- Backing for the data plate on the front of a cylindrical grinding machine. It keeps that thin plate flat and shows as an even, bright border about 6 mm wide around it.
- Behind it: the painted, unmachined front of a cast iron bed, with four M4 holes at the corners of a 414 x 146 mm rectangle.
- In front: the data plate, 434 x 166 x 1 mm, dark, with four 4.5 mm holes on the same rectangle and centred on it.
- Load: its own weight and the data plate's, and now and then a knee or a cleaning rag.
- Environment: coolant splashes, oil and grinding dust.
- Room on the bed: housings begin 56 mm above the upper holes, and a levelling pocket lies 72 mm below the lower ones.
- 120 a year.

The job is to hold a 1 mm plate flat on a cast face that is not flat itself, and to frame it.

It is a flat blank, laser cut from 2 mm DC01 sheet. At 120 a year a cutting program costs next to nothing, and no tool is needed. Twice the data plate's thickness makes it 2³ = 8 times as stiff, so it bridges small bumps in the casting that the thin plate alone would follow.

The outline is 446 x 178 mm, which leaves (446 - 434) / 2 = 6 mm showing on every side. Four 4.5 mm holes repeat the bed's pattern, so the same M4 screws pass through both plates. The holes sit 16 mm in from the edges. The corners are rounded to 2 mm so that they do not catch a rag.

Zinc plating gives the bright border and resists the coolant.

The model, in FreeCAD:

```python
"""Front plate."""

import FreeCAD as App
import Part
from FreeCAD import Vector


def inset(size, by):
    return -size / 2 + by, size / 2 - by


def grid(us, vs):
    return [(u, v) for u in us for v in vs]


CLEAR = {4: 4.5, 5: 5.5, 6: 6.6, 8: 9, 10: 11, 12: 13.5, 16: 17.5}
SHEET = 2
DATA_PLATE = (446, 178)
DATA_PLATE_SCREWS = grid(inset(DATA_PLATE[0], 16), inset(DATA_PLATE[1], 16))

size = DATA_PLATE
thick = SHEET
r = 2
hole = CLEAR[4]
points = DATA_PLATE_SCREWS

plate = Part.makeBox(size[0], size[1], thick, Vector(-size[0] / 2, -size[1] / 2, 0))
upright = [e for e in plate.Edges if e.BoundBox.ZLength > thick / 2]
plate = plate.makeFillet(r, upright)

holes = [Part.makeCylinder(hole / 2, thick, Vector(u, v, 0)) for u, v in points]
result = plate.cut(holes)
Part.show(result)
```
